Please design the seal between a wafer box and its door. It keeps dust out for weeks at −20 to 60 °C, and must close with little force, since the latch is turned by a weak key.

Insets are measured inward from the door's outline, 365 × 307 with 20 mm corners; heights from the door's inner face.
- Groove on the door: inset 7.5 to 10.5, between an outer rib 2.5 high and an inner rib 5.2 high.
- The box's flat ledge lies at height 5.5 when the door is latched, and spans at least inset 0.4 to 14.
- Between its latches the door may bow away by a further 0.6.

Staff pull the seal out and press in a new one by hand. It touches clean air or nitrogen and is washed. One per box, 30,000 a year.

A solid cord squeezed by 1 or 2 mm round 1.3 m of door would push back hard. A thin lip that bends does not, so the seal is a lip on an anchor rib.

The anchor is 3.5 wide in the 3 mm groove. That grips by 0.25 a side, with no glue, and still pulls out.

The lip leans outward and tapers from about 1.2 to 0.9 thick. Free, it stands 7.2 high. The ledge at 5.5 bends it back by 1.7, or 24%. Where the door bows by 0.6, 1.1 remains, or 15%, so it should seal all round. It touches the ledge near inset 3 to 4, clear of the ledge's edges.

TPE is soft and injection moulds as one endless ring, with no joint to leak. The mould parts within the lip and the gates sit on the anchor's back, both away from the sealing edge.

The part in CadQuery (millimetres):

```python
"""Gasket. An anchor rib and a lip that the frame's ledge bends back by a quarter of its height; drawn free.
z = 0 is the door's outer face; its inner face is at z = -21, and heights from there run toward -z."""

import cadquery as cq

DOOR_W = 365
DOOR_H = 307
DOOR_R = 20
LEDGE = -26.5
FLOOR = -21
GROOVE_IN = 7.5
GROOVE_W = 3
SQUEEZE, GASKET_GRIP = 1.7, 0.25  # how far the ledge bends the lip back, and a side of the rib in its groove


def door_line():
    """The door's outline, from the middle of its right side."""
    x, y, r = DOOR_W / 2, DOOR_H / 2, DOOR_R
    return (
        cq.Workplane("XY")
        .moveTo(x, 0)
        .lineTo(x, y - r)
        .tangentArcPoint((-r, r))
        .lineTo(r - x, y)
        .tangentArcPoint((-r, -r))
        .lineTo(-x, r - y)
        .tangentArcPoint((r, -r))
        .lineTo(x - r, -y)
        .tangentArcPoint((r, r))
        .close()
    )


def gasket_section():
    u, out, back, tip = GROOVE_IN, GROOVE_IN - GASKET_GRIP, GROOVE_IN + GROOVE_W + GASKET_GRIP, LEDGE - SQUEEZE
    return [(out, FLOOR), (back, FLOOR), (back, FLOOR - 3.9), (u - 0.8, FLOOR - 4.2), (u - 3.6, tip), (u - 4.4, tip), (u - 4.4, tip + 0.5), (u - 1.3, FLOOR - 3), (out, FLOOR - 2.8)]


result = (
    cq.Workplane("XZ")
    .polyline([(DOOR_W / 2 - u, z) for u, z in gasket_section()])
    .close()
    .sweep(door_line())
)
```
